- Fills the height between a robot's base plate and its front swivel castor.
- Datum: the castor's swivel axis, at floor level.
- Base plate: underside 120 mm up, with four 6.6 mm holes on a 48 mm square about the axis.
- Castor: 90 mm high to the top of its 62 × 62 mm plate, which has the same four holes for M6.
- Worst load at the floor, braking hard with a full payload: 450 N up and 225 N sideways, from any direction.
- Room at this height: a spray nozzle begins 38 mm ahead of the axis, a sensor bracket 35 mm to the right.
- Dry, dusty rooms. 20 a year.

The gap is 120 − 90 = 30 mm, so the part is a 30 mm slice. I make it 65 mm square: it backs the whole 62 mm castor plate and still clears the sensor bracket by 2.5 mm.

The side load matters more than the weight. At the block's upper face it gives 225 × 120 = 27 N m, or at most about 400 N on one bolt, when it acts along a diagonal, which M6 carries easily. Four plain 6.6 mm holes let the bolts run from base plate to castor, so nothing needs tapping.

Aluminium 6061 keeps the solid block at 0.33 kg; steel would be nearly 1 kg. It is sawn from square bar and drilled in a jig. Hollowing it out would add milling time to save perhaps 150 g on each of 20 pieces.

The part in CadQuery (millimetres):

```python
"""Castor block. Its origin is on the swivel axis, at the block's underside, 90 above the floor."""

import cadquery as cq

CLEAR = {2.5: 2.9, 3: 3.4, 4: 4.5, 5: 5.5, 6: 6.6, 8: 9}  # clearance holes, ISO 273
TRAY_Z = 120
CASTOR_H = 90
CASTOR_PITCH = 48
CASTOR_BLOCK = 65
CASTOR_BLOCK_H = TRAY_Z - CASTOR_H

spacer = (
    cq.Workplane("XY")
    .box(CASTOR_BLOCK, CASTOR_BLOCK, CASTOR_BLOCK_H, centered=(True, True, False))
    .faces(">Z")
    .workplane()
    .rarray(CASTOR_PITCH, CASTOR_PITCH, 2, 2)
    .hole(CLEAR[6])
)

result = spacer
```
